Design a pin that holds a small roller beside a steel cam plate. The plate belongs to a lathe steady rest; as it draws back, the roller pushes a lever that opens one of the arms.

All distances are from the plate's mid-plane, toward the side where the roller sits. The plate is 60 mm thick, so its face is at 30 mm. The lever lies from 69.75 to 89.75 mm, and a fixed cover begins at 90 mm. The roller is 50 mm across and 20 mm wide, with a dry-running bush of 30 mm bore and the same width. It should start at about 65.65 mm and must come off for a new bush.

The load is an estimated 4.5 kN at most, square to the pin and still to be tested. The roller turns slowly, about one and a half times per stroke, in oil mist. Twenty pins a year.

The roller sits well clear of the plate, so the pin needs a stiff stand-off and a firm root. It is turned in one piece from quenched and tempered 42CrMo4; journal and shank are then ground between centres.

The shank is 50.04 mm across, a press fit in a 50 mm hole, and 58 mm long in the 60 mm plate. A 56 mm collar seats on the plate and reaches out 35.5 mm. It stops 4.25 mm short of the lever and sets the roller's position.

The journal is 29.97 mm across, 0.03 mm less than the bush. It ends 0.5 mm from the cover. A circlip groove 28.6 mm across keeps the roller on and lets it be changed without pressing the pin out.

A grinding wheel can't cut a sharp corner, and a corner left round would hold the collar off the plate. So journal and shank each have an undercut beside the collar, 2.5 mm wide and 0.3 mm deep, with a corner radius of 0.3 mm at most so that the collar seats. The journal's undercut ends at 68 mm, short of the lever, so the bush is carried wherever the lever presses.

The lever presses on the roller about 47 mm from the plate. The hole grips the shank from 2.5 mm deeper, where the undercut leaves it 49.44 mm across: 4,500 × 49.5/(π × 49.44³/32) = 19 MPa. The root of the journal, 29.37 mm across and 12 mm from the load, sees 22 MPa.

The model, in build123d:

```python
"""Cam pin. Z = 0 is the collar's outer end, 65.5 mm from the plate's mid-plane, and Z runs toward the plate."""

from build123d import *

STAND = (Align.CENTER, Align.CENTER, Align.MIN)
EDGE = 1
RUN = 0.03
TIGHT = 0.04
CAM_T = 60
RETURN_BUSH = (30, 34, 20)
JOURNAL_Z = -65.5
JOURNAL_L = 24
CLIP_GROOVE = (-21.9, 1.6, 28.6)
CAM_SHANK = (50, 58)
UNDERCUT = (2.5, 0.3)  # width and depth, beside the collar; corner radius 0.3 at most, so that the collar seats


def groove(start, width, floor, mouth):
    with Locations((0, 0, start)):
        add(ring(min(floor, mouth), max(floor, mouth), width), mode=Mode.SUBTRACT)


def stud_section(shank, length, face):
    """Outline of a pin's journal, collar and shank; face is the distance from the plate's mid-plane to its face"""
    journal, collar, r = (RETURN_BUSH[0] - RUN) / 2, -JOURNAL_Z - face, (shank + TIGHT) / 2
    return [(journal - 0.5, -JOURNAL_L), (journal, 0.5 - JOURNAL_L), (journal, 0), (shank / 2 + 3, 0), (shank / 2 + 3, collar),
            (r, collar), (r, collar + length - 3), (r - EDGE, collar + length)]


CAM_STUD = stud_section(*CAM_SHANK, CAM_T / 2)


def ring(inside, outside, width):
    with BuildPart() as tube:
        Cylinder(outside / 2, width, align=STAND)
        Hole(inside / 2)
    return tube.part


def revolved(*section):
    with BuildPart() as part:
        with BuildSketch(Plane.XZ):
            Polygon(*section, align=None)
        revolve(axis=Axis.Z)
    return part.part


section = CAM_STUD

with BuildPart() as pin:
    add(revolved((0, -JOURNAL_L), *section, (0, section[-1][1])))
    groove(*CLIP_GROOVE, RETURN_BUSH[0])
    width, deep = UNDERCUT
    groove(-width, width, RETURN_BUSH[0] - RUN - 2 * deep, RETURN_BUSH[0])
    groove(-JOURNAL_Z - CAM_T / 2, width, CAM_SHANK[0] + TIGHT - 2 * deep, CAM_SHANK[0] + 1)

result = pin.part
```
